A multirotor's compass stands on a bought mast 85 mm high, and this part carries the mast on the rear rotor arm, away from the battery current. The arm is a 25 mm tube in a split clamp whose flat top lies 15.5 mm above the tube's axis, with M3 bolts 16.5 mm either side of it; the mast's axis is 32 mm further out along the arm, and its foot is 30 mm across with M3 threads 10 mm either side of the middle. Mast and compass weigh 38 g, which a hard landing multiplies by four, and the compass must not be disturbed by magnetic material. One goes on each aircraft, 60 a year.

The part is a short shelf that reaches out from one clamp. Its load is only 0.038 kg × 4 × 9.81 = 1.5 N at 32 mm, so it needs little strength, but it must be flat and non-magnetic. Woven carbon and epoxy (entered as phenolic laminate, the nearest grade), routed from 2 mm sheet, gives both: the bending stress at the clamp is about 2 MPa.

The plate is 52 × 42 mm with 4 mm corners. It starts 5 mm behind the bolt line, level with the back of a 10 mm wide clamp, and ends flush with the mast's foot. Its width leaves 4.5 mm from each clamp bolt's centre to the edge.

Four plain 3.2 mm holes do the rest. The mast's screws come from below, where the shelf stands 3 mm above the top of the tube and leaves room for button heads.

CAD program (build123d, mm):

```python
"""Compass plate."""

from build123d import *

PLATE = 2
M3_CLEAR = 3.2
BOLT = 16.5  # tube axis to each of a clamp's two bolts
COMPASS_REACH = 32
MAST_D = 30
MAST_SCREWS = [(0, -10), (0, 10)]


def outline(points, radius, mode=Mode.ADD):
    """Adds a polygon with round corners to the open sketch, or takes it away."""
    if sum(a[0] * b[1] - a[1] * b[0] for a, b in zip(points, points[1:] + points[:1])) < 0:
        points = points[::-1]
    with BuildSketch() as shape:
        Polygon(*points, align=None)
        fillet(shape.vertices(), radius)
    add(shape.sketch, mode=mode)


def holes(points, diameter):
    with Locations(*points):
        Circle(diameter / 2, mode=Mode.SUBTRACT)


def bolts(stations):
    """The bolts of clamps that stand along X."""
    return [(x, side * BOLT) for x in stations for side in (1, -1)]


half = BOLT + 4.5
with BuildPart() as part:
    with BuildSketch():
        outline([(-5, -half), (COMPASS_REACH + MAST_D / 2, -half), (COMPASS_REACH + MAST_D / 2, half), (-5, half)], 4)
        holes(bolts([0]) + [(COMPASS_REACH + x, y) for x, y in MAST_SCREWS], M3_CLEAR)
    extrude(amount=PLATE)

result = part.part
```
